A telescopic strut, worn on the body, has a metal rod sliding in a metal tube. This piece guides the rod at the tube's lower end.

Datum: the tube's lower end face.

- Tube: 16 mm outside, 14 mm bore.
- Rod: 9.9 mm, aluminium, moved by hand through 120 mm.
- A collar closes over the tube's end; its floor lies 1.5 mm below the datum.
- 8 mm up, an 8 mm plunger body enters from one side to 5.8 mm from the axis, and an M5 screw from the opposite side reaches into the rod.
- A piston on the rod's top, 7 mm long, comes down to 34 mm above the datum at full length.
- At that length the rod's foot, 158 mm below the datum, is pushed sideways with up to 30 N.
- It must run dry, in dust.
- Annual need: 480.

Dry sliding on aluminium points to acetal, and a round piece with one bore is lathe work. Bore and outside are cut in one chucking, so they run true to each other.

At full length the rod is held between the guide's mouth and the piston, about 39 mm apart. The side load there is 30 × (156 + 39)/39 = 150 N, which is modest for a 10 mm plastic bore. The guide fills the room it has: 32 mm long, 2 mm short of the piston. The bore has 0.1 mm of clearance on the rod, and the outside, at 13.75 mm, slips into the tube.

A flange, 16 mm across and 1.5 mm thick, fills the space between the tube's end and the collar's floor, so the guide cannot move along the tube. Two cross holes, of 9 and 6 mm, let plunger and screw through. As both pass through the wall, they also keep the guide from turning.

The model, in CadQuery:

```python
"""Rod guide."""

import cadquery as cq

LEFT, RIGHT = -1, 1
LOCK_HEIGHT = 76
TUBE_D = 16
TUBE_FOOT = 68
GUIDE_BORE, GUIDE_L, GUIDE_FLANGE, PLUG_D = 10, 32, 1.5, 13.75
EDGE_BREAK = 0.3
CLEARANCE = {3: 3.4, 5: 5.5, 8: 9}
TUBE_LOCK = LOCK_HEIGHT - TUBE_FOOT
LOCK_PORTS = ((LEFT, CLEARANCE[8]), (RIGHT, 6))


def lock_ports():
    """The ways of the plunger (-y) and of the key screw (+y) through tube and guide."""
    ports = cq.Workplane("XZ", origin=(0, 0, TUBE_LOCK))
    for side, diameter in LOCK_PORTS:
        port = (
            cq.Workplane("XZ", origin=(0, 0, TUBE_LOCK))
            .circle(diameter / 2)
            .extrude(-side * TUBE_D)
        )
        ports = ports.add(port)
    return ports.combine()


guide = (
    cq.Workplane("XY")
    .circle(PLUG_D / 2)
    .extrude(GUIDE_L)
    .faces("<Z")
    .workplane()
    .circle(TUBE_D / 2)
    .extrude(GUIDE_FLANGE)
    .faces(">Z")
    .workplane()
    .hole(GUIDE_BORE)
    .faces(">Z")
    .edges()
    .chamfer(EDGE_BREAK)
    .cut(lock_ports())
)

result = guide
```
